- Upper shell of a drone's obstacle sensor. Four infrared emitters flash outward; one receiver must see only the echoes that come in through a dome, never the emitters directly.
- Datum: aircraft centreline, midway between the rotor pairs, ground level; y aft, z up, mm.
- Bottom shell: meets it at z 74.5 and is glued to it; half-widths 11.3 at y −50.4, 12.4 at −26.8, 10.8 at −18.3. Its pegs, 1.45 across, rise to z 73.5 at (5.4, −42.5) and (−5.4, −25.2).
- Emitter barrels: 5.2 across, centred at z 74.5; two along x at y −33, one along y at the rear.
- Front plate: its back is at y −48.5.
- Board: top at z 72.0. Receiver at (0, −34.1), 4 high, inside a foam frame 0.8 thick whose opening is 8.6 × 8, y −37.1 to −29.1.
- Dome: 5.2 across, rim at z 79.7, at (0, −33), glued into the roof.
- Handled by fingers; 100,000 a year.

Stray light decides the shape. A rectangular well hangs from the roof round the receiver and ends at z 72.55. That leaves 0.55 mm for 0.8 mm of foam, so the joint is squeezed by a quarter of a millimetre and shuts. The well's wall is 1.05 mm at the rim and matches the foam frame. Only the dome's hole in the roof opens into it. The board is the well's floor, and bare FR4 lets infrared through, so the board's top face needs a fill of copper under the whole foam frame and its opening.

The barrels lie on the seam, so this shell has half of each 5.3 mm hole and the barrels need no side holes in the mould. A small rib stops the front plate.

Two posts come down to the board and clamp it; their 1.6 mm holes take the bottom shell's pegs and line up both halves. The pegs need only the first 1.5 mm, but the holes run on to z 79.6. Holes that stopped at z 76.5 would leave each post solid, 3.6 mm across, for over 3 mm under a 1.1 mm roof, which would sink there. At z 79.6 there is still 1.1 mm of roof over them.

Black ABS is opaque enough at 1.1 mm for this job if carbon black colours it. Some black dyes let infrared through, so the order must name carbon black. Everything is drawn vertically, in a mould without slides.

CAD program (CadQuery, mm):

```python
"""Head top. A well hangs from its roof and shuts the receiver off from the emitters."""

import math
import cadquery as cq

THIN = 1.0
DEEP_DRAFT = 0.6
HEAD = [(-50.4, 11.3, 6.0), (-26.8, 12.4, 6.9), (-18.3, 10.8, 5.0)]
HEAD_Z = 74.5
HEAD_WALL = 1.1
EYE_Y = -33
EYE_D = 5.2
DOME_D = 5.2
FACE_SUNK = 0.8
HEAD_BOARD_Z = 71.2
HEAD_PEGS = [(5.4, -42.5), (-5.4, -25.2)]
SCREEN = (4.3, -37.1, -29.1)
SCREEN_R = 0.6
GASKET_GAP = 0.55
BOARD_T = 0.8


def tan(degrees):
    return math.tan(math.radians(degrees))


def post(at, d, start, end, draft=DEEP_DRAFT):
    """A round boss or core pin, d across at start, narrowing toward end."""
    length = end - start
    return cq.Solid.makeCone(d / 2, d / 2 - length * tan(draft), length, cq.Vector(*at, start))


def head_body(wall=0.0):
    """The top of the obstacle head, or the room in it, which is open in front."""
    sections = [
        cq.Workplane("XZ", origin=(0, y + shift, HEAD_Z)).slot2D(2 * (half - wall), 2 * (high - wall)).val()
        for (y, half, high), shift in zip(HEAD, (-0.1, 0, 0.1 - wall * 1.2))
    ]
    front, back = HEAD[0][0], HEAD[-1][0] - wall * 1.2
    return (
        cq.Workplane(origin=(0, (front + back) / 2, HEAD_Z))
        .rect(40, back - front)
        .extrude(10, taper=DEEP_DRAFT)
        .intersect(cq.Solid.makeLoft(sections, True))
    )


def screen_plan(grown, level):
    half, y0, y1 = SCREEN
    return (
        cq.Workplane(origin=(0, (y0 + y1) / 2, level))
        .rect(2 * (half - SCREEN_R), y1 - y0 - 2 * SCREEN_R)
        .offset2D(SCREEN_R + grown)
        .val()
    )


# the shell, with the seats of its eyes and the stop for its face
side_eyes = cq.Workplane("YZ", origin=(0, EYE_Y, HEAD_Z)).circle((EYE_D + 0.1) / 2).extrude(15, both=True)
back_eye = cq.Workplane("XZ", origin=(0, -16, HEAD_Z)).circle((EYE_D + 0.1) / 2).extrude(5)
top = head_body().cut(head_body(HEAD_WALL)).cut(side_eyes).cut(back_eye)

face_back = HEAD[0][0] + FACE_SUNK + HEAD_WALL
top = top.union(
    cq.Workplane(origin=(0, face_back, HEAD_Z + 3.9)).box(8, THIN, 1.5, centered=(True, False, False))
)
for at in HEAD_PEGS:
    top = top.union(post(at, 3.5, HEAD_BOARD_Z + BOARD_T, HEAD_Z + 5.8, -DEEP_DRAFT))

# the well
rim = HEAD_BOARD_Z + BOARD_T + GASKET_GAP
roof = HEAD_Z + 8
lean = (roof - rim) * tan(DEEP_DRAFT)
outside = cq.Solid.makeLoft([screen_plan(1.05, rim), screen_plan(1.05 + lean, roof)], True)
inside = cq.Solid.makeLoft([screen_plan(0, rim), screen_plan(-lean, roof)], True)
below = cq.Workplane(origin=(0, -32.5, rim)).box(18, 25, HEAD_Z + 1 - rim, centered=(True, True, False))
screen = cq.Workplane(obj=outside).cut(inside).intersect(head_body(HEAD_WALL / 2).union(below))
top = top.union(screen)

# the dome's hole and its countersink
top = top.cut(cq.Workplane(origin=(0, EYE_Y, HEAD_Z + 4)).circle((DOME_D + 0.1) / 2).extrude(4))
top = top.cut(post((0, EYE_Y), DOME_D + 0.5, HEAD_Z + 6.25, HEAD_Z + 8, -40))

for at in HEAD_PEGS:
    top = top.cut(post(at, 1.6, HEAD_BOARD_Z, HEAD_Z + 5.1))  # up to the roof, which would sink over solid posts

result = top
```
